We need a hatch for the battery bay in the forearm of a prosthetic arm; five a year. A technician opens it for service only.

Datum: the forearm's axis is z, its hand end z = 0, its back +y. The shell is round outside, radius 23.6 at z = 0, 26.9 at −40, 29.4 at −68 and 35.5 at −110, with a 4.5 mm wall. The opening runs from z = −97 to −17 and is cut flat at y = 14.5. At its lower end a post 8 mm wide stands up to y = 23.5, with a 1.6 mm hole at x = 0, z = −92.5.

The battery, 76 g, has its back at y = 14, centred on z = −46. It must not rattle; a foam pad 14 × 30 × 4 is available. A lead leaves through the seam at x = −25, z = −82, in a grommet for a 2 mm wall, 5.6 mm in diameter in its groove and 7.6 mm over its rims.

Indoor use; the outside must run on smoothly from the shell.

The hatch only closes a hole and steadies a 76 g pack, so one screw is enough if the other end hooks in. It is printed in PA12 from powder and painted, like a piece of the shell: same outside, same 4.5 mm wall, 79 mm long.

At the upper end a tongue 10 wide and 1.4 thick reaches 2.5 mm under the shell's edge with 0.25 clearance. The door hooks in there and swings shut. At the lower end a boss stands on the post, with 2 mm of material under a sunk screw head.

Inside, a flat at y = 16.8 leaves 2.8 mm for the 4 mm foam, which is squeezed by 1.2 and holds the pack. Two ribs carry that flat from the curved wall.

The seam runs through the middle of the grommet. Half of its 2 mm seat is in the door, so the lead lifts out with its plug still on. The edge round that seat is trimmed to the shell's outer surface; left round, it would stand up to 1 mm proud, and the door would not run on smoothly there. The 2 mm wall under the grommet's rims stays whole: the rims reach radius 31.0 on its outer face, where the shell has 31.2.

The model, in CadQuery:

```python
"""Battery door."""

import cadquery as cq

GAP = 0.25                                  # between printed faces that slide
WALL = 2
SMALL_CLEAR, SMALL_HEAD = 2.3, 4.3
BOSS = 5.4
SOCKET_ROWS = [(23.6, 0), (26.9, -40), (29.4, -68), (35.5, -110), (39, -137), (42, -165), (43, -190), (40, -208), (34, -235)]
SOCKET_WALL = 4.5
DOOR_Z, DOOR_Y, DOOR_SCREW = (-97, -17), 14.5, (0, -92.5)
BATTERY, BATTERY_Y, BATTERY_Z = (37, 19, 52), 4.5, -46        # 2S pack of 18500 cells
FOAM, FOAM_SQUEEZE = (14, 4, 30), 1.2
SOCKET_GROMMET = (-25, DOOR_Y, -82)         # in the door's seam, so that the lead lifts out with its plug
GROMMET_D = 5.6
GROMMET_RIM = 7.6
FAR = 200
ALL = (-FAR, FAR)
DOOR_FACE_Y = BATTERY_Y + BATTERY[1] / 2 + FOAM[1] - FOAM_SQUEEZE


def about(middle, size):
    return middle - size / 2, middle + size / 2


def block(x, y, z):
    """A box between two values of x, of y and of z."""
    return (
        cq.Workplane()
        .box(x[1] - x[0], y[1] - y[0], z[1] - z[0], centered=False)
        .translate((x[0], y[0], z[0]))
    )


def point(axis, at, along):
    """The point at that value on the axis "x", "y" or "z"; at gives its other two coordinates."""
    k = "xyz".index(axis)
    return (*at[:k], along, *at[k:])


def rod(axis, at, d, span=ALL):
    """A cylinder along the axis "x" or "y", between two values."""
    plane = {"x": "ZY", "y": "XZ"}[axis]    # both face down their axis
    return cq.Workplane(plane, origin=point(axis, at, span[1])).circle(d / 2).extrude(span[1] - span[0])


def socket_skin(wall=0):
    return (
        cq.Workplane("XZ")
        .spline([(r - wall, z) for r, z in SOCKET_ROWS])
        .lineTo(0, SOCKET_ROWS[-1][1])
        .lineTo(0, 0)
        .close()
        .revolve(360, (0, 0, 0), (0, 1, 0))
    )


def grommet_seat(body, place):
    """A flat wall in the seam between two pieces, which pinch the grommet."""
    x, at = place[0], place[1:]
    return (
        body.union(rod("x", at, GROMMET_RIM + 2.6, (x - 0.6, x + WALL)))
        .cut(rod("x", at, GROMMET_RIM + 0.6, (-FAR, x)))
        .cut(rod("x", at, GROMMET_RIM + 0.6, (x + WALL, x + WALL + 6)))
        .cut(rod("x", at, GROMMET_D, (-FAR, x + WALL)))
    )


# On the back of the forearm: a tongue at its upper end, a screw at its lower. It is opened for service only
seat, top = DOOR_Y + 9, DOOR_Z[1]
door = (
    block(ALL, ALL, DOOR_Z)
    .cut(socket_skin(SOCKET_WALL))
    .union(rod("y", DOOR_SCREW, BOSS + 2, (seat, 45)))
)
door = (
    grommet_seat(door, SOCKET_GROMMET)
    .intersect(socket_skin())               # trims boss and seat to the shell's outside
    .intersect(block(ALL, (DOOR_Y, FAR), (DOOR_Z[0] + 3 * GAP, top - GAP)))
    .cut(rod("y", DOOR_SCREW, SMALL_CLEAR))
    .cut(rod("y", DOOR_SCREW, SMALL_HEAD, (seat + WALL, FAR)))
    .cut(block(about(DOOR_SCREW[0], 8 + 2 * GAP), (0, seat), (DOOR_Z[0], DOOR_SCREW[1] + 3 + GAP)))
)

# tongue under the socket's wall
tongue = (
    socket_skin(1)
    .intersect(block((-5, 5), (0, FAR), (top - 6, top - 1)))
    .union(socket_skin(SOCKET_WALL + GAP).intersect(block((-5, 5), (0, FAR), (top - 6, top + 2.5))))
    .cut(socket_skin(SOCKET_WALL + GAP + 1.4))
)

# ribs and a flat for the foam pad
pad = block(about(0, FOAM[0] + 2), (DOOR_FACE_Y, DOOR_FACE_Y + WALL), about(BATTERY_Z, FOAM[2] + 2))
for x in about(0, FOAM[0]):
    pad = pad.union(block(about(x, WALL), (DOOR_FACE_Y, FAR), about(BATTERY_Z, FOAM[2] + 2)))
pad = pad.intersect(socket_skin(1))

result = door.union(tongue).union(pad)
```
